A roller at the end of a scissor arm carries a pallet fork's top plate and rolls along its underside during each lift. The plate is plain structural steel and needs a running surface for it.

- The roller is hardened steel, 28 mm in diameter and 12 mm wide, with 0.5 mm edge chamfers.
- It travels 165 mm, measured from its folded position, which is the datum.
- There is a 1 mm gap between roller and plate.
- Load on the roller: up to 1.3 kN.
- Along the plate, 10 mm is free beyond each end of the travel, except at the fork's heel: there the plate narrows 7.7 mm beyond the folded position and no longer covers the outer 4 mm of the roller's width.
- No screw head may lie in the roller's path.
- Dry, indoors, no grease.
- 1600 a year.

On a line 11 mm long, 1.3 kN presses a 28 mm steel roller on its track with about 560 MPa. I put a hard strip there, so that the large top plate can stay plain steel and need not be heat treated.

Spring steel strip is sold hardened and tempered in 1 mm, exactly the gap available. The laser cuts it to outline, with no further treatment. It is bonded to the plate, because screws would stand in the roller's way. The roller presses the bond together and never pulls it off.

The strip is 12 mm wide, like the roller, and 181 mm long. That is the 165 mm of travel plus 8 mm at each end, so the roller never stands on an edge. Where the plate narrows at the heel, the outer 4 mm of the strip's end overhang it by 0.3 mm. That does no harm, as the roller's line of contact stays 8 mm from the strip's end. The corners have a 2 mm radius.

The model, in build123d:

```python
"""Top track."""

import math
from build123d import *

FOLDED = 90
STROKE = 335
TOP_T = 6
BASE_Z = 5
BASE_T = 5
BASE_IN, UNDER_TOP = BASE_Z + BASE_T, FOLDED - TOP_T
ARM_HALF = 240
ARM_T = 12
TRACK_D = 28
TRACK_T = 1
LOW_Z, MID_Z, HIGH_Z = BASE_IN + TRACK_T + TRACK_D / 2, 60, UNDER_TOP - TRACK_T - TRACK_D / 2  # the three pins of an arm, folded
LOW_ANGLE, HIGH_ANGLE = (math.degrees(math.asin(rise / ARM_HALF)) for rise in (MID_Z - LOW_Z, HIGH_Z - MID_Z))
CRANK = LOW_ANGLE - HIGH_ANGLE
SWING = math.degrees(math.asin(math.sin(math.radians(HIGH_ANGLE + CRANK / 2)) + STROKE / 2 / ARM_HALF)) - HIGH_ANGLE - CRANK / 2
LOW_RUN, HIGH_RUN = (ARM_HALF * math.cos(math.radians(a)) for a in (LOW_ANGLE, HIGH_ANGLE))
LOW_TRAVEL, HIGH_TRAVEL = (2 * (run - ARM_HALF * math.cos(math.radians(a + SWING))) for run, a in ((LOW_RUN, LOW_ANGLE), (HIGH_RUN, HIGH_ANGLE)))
OVERRUN = 8


def area(u0, u1, v0, v1, r=0, mode=Mode.ADD):
    """A rectangle between its four edges."""
    with Locations(((u0 + u1) / 2, (v0 + v1) / 2)):
        RectangleRounded(abs(u1 - u0), abs(v1 - v0), r, mode=mode) if r else Rectangle(abs(u1 - u0), abs(v1 - v0), mode=mode)


travel = HIGH_TRAVEL

with BuildPart() as p:
    with BuildSketch():
        area(0, ARM_T, -OVERRUN, travel + OVERRUN, 2)
    extrude(amount=TRACK_T)

result = p.part
```
